- Where it sits: behind a leaning, swinging paper tray, between two side walls 380 mm apart.
- What it does: takes the thrust of the two springs that press the tray forward, and keeps the walls at their distance.
- Datum: left wall's inner face, and the springs' seat plane, parallel to the tray.
- Springs: 14 mm outside and 12 mm inside diameter, at 210 and 330 from the left wall, on one line. Each pushes with up to 13 N and must not wander off its seat.
- Walls: two 3.4 mm holes each, 6 above and 6 below the spring line, 11 behind the seat plane.
- The seats may give way by 0.5 mm at most.
- Screws must go in from outside the walls.
- 300 a year.

Two 13 N springs on a 380 mm span are a bending problem. A flat strip 24 mm wide and 2 mm thick would give about 6 mm at mid-span. A lip turned back along one edge, 12 mm deep overall, raises its stiffness some forty times and brings that down to about 0.2 mm.

So the bridge is 2 mm steel, laser cut, with the lip and both ends bent the same way, away from the springs. The ends lie flat against the walls and are tapped M3, for screws from outside; two per end keep the seat from tipping.

Each spring needs a guide inside its coil. An 8.7 mm hole at each place takes a pressed-in spigot, which stands inside the 12 mm coil with room to spare. The holes are drilled, as pressed spigots need a true bore. The piece is powder coated, with the spigot holes and the M3 threads masked, as the coat would choke both.

The part in OpenSCAD (millimetres):

```openscad
// Feeder bridge. Ties the side walls (cheeks) behind the tray, and seats its springs.
//
// x runs right, with the left wall's inner face at 33; y runs up the tray, with the spring line at 85;
// z points toward the tray, with the springs' seat plane at -27.

$fn = 96;

SHEET = 2;
BEND_R = 2;
SHEET_BEND = BEND_R + SHEET;
STANDOFF_HOLE = 8.7;
CHEEK_X0 = 33;  // their inner faces
CHEEK_X1 = 413;
BRIDGE_Y = 85;  // behind the tray
BRIDGE_Z = -27;
BRIDGE_W = 24;
BRIDGE_FLANGE = 17;
BRIDGE_SCREWS = [for (side = [-1, 1]) [BRIDGE_Y + side * 6, BRIDGE_Z - 11]];
TRAY_SPRINGS = [for (x = [243, 363]) [x, BRIDGE_Y]];

x0 = CHEEK_X0 + SHEET_BEND;
x1 = CHEEK_X1 - SHEET_BEND;
y0 = BRIDGE_Y - BRIDGE_W / 2;
y1 = BRIDGE_Y + BRIDGE_W / 2;
knee = BRIDGE_Z - SHEET_BEND;

module holes(places, d) {
    for (p = places) translate(p) circle(d = d);
}

// A rectangle between two limits each way; r rounds its two lower corners.
module panel(u0, u1, v0, v1, r = 0) {
    if (r > 0)
        hull() {
            for (u = [u0 + r, u1 - r]) translate([u, v0 + r]) circle(r);
            translate([u0, v0 + r]) square([u1 - u0, v1 - v0 - r]);
        }
    else
        translate([u0, v0]) square([u1 - u0, v1 - v0]);
}

// The section of a quarter bend about the origin, from +x to +y.
module bend(t = SHEET, r = BEND_R) {
    step = 360 / $fn;
    polygon([
        for (a = [0 : step : 90]) (r + t) * [cos(a), sin(a)],
        for (a = [0 : step : 90]) r * [sin(a), cos(a)]
    ]);
}

// A section across x and z, extruded forward (toward -y) from that y.
module front(y, amount) {
    translate([0, y, 0]) rotate([90, 0, 0]) linear_extrude(amount) children();
}

// A section across y and z, extruded to the right from that x.
module side(x, amount) {
    translate([x, 0, 0]) rotate([90, 0, 90]) linear_extrude(amount) children();
}

module level(z, amount) {
    translate([0, 0, z]) linear_extrude(amount) children();
}

union() {
    // Spring seat
    level(BRIDGE_Z - SHEET, SHEET) difference() {
        panel(x0, x1, y0, y1);
        holes(TRAY_SPRINGS, STANDOFF_HOLE);
    }

    // Cheek flanges: turn of the bend, outer sheet position, bend centre
    for (f = [[90, CHEEK_X0, x0], [0, CHEEK_X1 - SHEET, x1]]) {
        front(y1, BRIDGE_W) translate([f[2], knee]) rotate(f[0]) bend();
        side(f[1], SHEET) difference() {
            panel(y0, y1, BRIDGE_Z - BRIDGE_FLANGE, knee, 3);
            holes(BRIDGE_SCREWS, 3);
        }
    }

    // Back flange
    side(x0 + 2, x1 - x0 - 4) translate([y1, knee]) bend();
    front(y1 + SHEET_BEND, SHEET) panel(x0 + 2, x1 - 2, BRIDGE_Z - 12, knee, 2);
}
```
